Water must stay out of the joint between a motor's flat aluminium top and the plastic hood of its power plug. When the two screws are tight, the hood stands on rails that leave a gap of 0.8 mm; the rails run along both sides, 15.6 mm apart, and the hood's underside is 17.9 mm long. The flat under it is sunk by 0.4 mm between two steps 18.2 mm apart, one at each end of the hood. Inside the joint, a terminal block 11 mm across the hood and 3.9 mm along it must pass; the hood's own opening is 14.5 x 11.4 mm. The hood comes off whenever a cable is replaced, oil mist is common, and 20,000 joints are made a year.

Both faces are flat and the gap is fixed by the rails, so a flat frame cut from sheet does the job; an O-ring would need a groove. NBR stands the oil mist.

Sheet of 1 mm in a 0.8 mm gap is squeezed by 20%, however hard the screws are turned. The frame is 17.9 x 15 mm with webs of 1.9. At 15 mm it has 0.3 mm on each side before the rails, so it drops in easily and the squeezed rubber can spread. The opening is 14.1 x 11.2 mm, which passes the 11 mm terminal block and locates the gasket sideways on it while the hood is put on. Lengthwise the block is too short to hold it; there the two steps do, with 0.3 mm of play in all.

Corners are rounded to 1 mm inside and out, which a bent steel rule can follow and which keeps the thin webs from tearing there. One stroke cuts the piece.

The model, in build123d:

```python
"""Hood gasket."""

from build123d import *

HOOD_NOSE = -11
HOOD_TAIL = 6.9
GASKET_T = 1
GASKET_W = 15
GASKET_WEB = 1.9


def gasket_outline():
    long = HOOD_TAIL - HOOD_NOSE
    with BuildSketch() as outline:
        with Locations((HOOD_NOSE + long / 2, 0)):
            RectangleRounded(long, GASKET_W, 1)
            RectangleRounded(long - 2 * GASKET_WEB, GASKET_W - 2 * GASKET_WEB, 1, mode=Mode.SUBTRACT)
    return outline.sketch


with BuildPart() as gasket:
    extrude(gasket_outline(), GASKET_T)

result = gasket.part
```
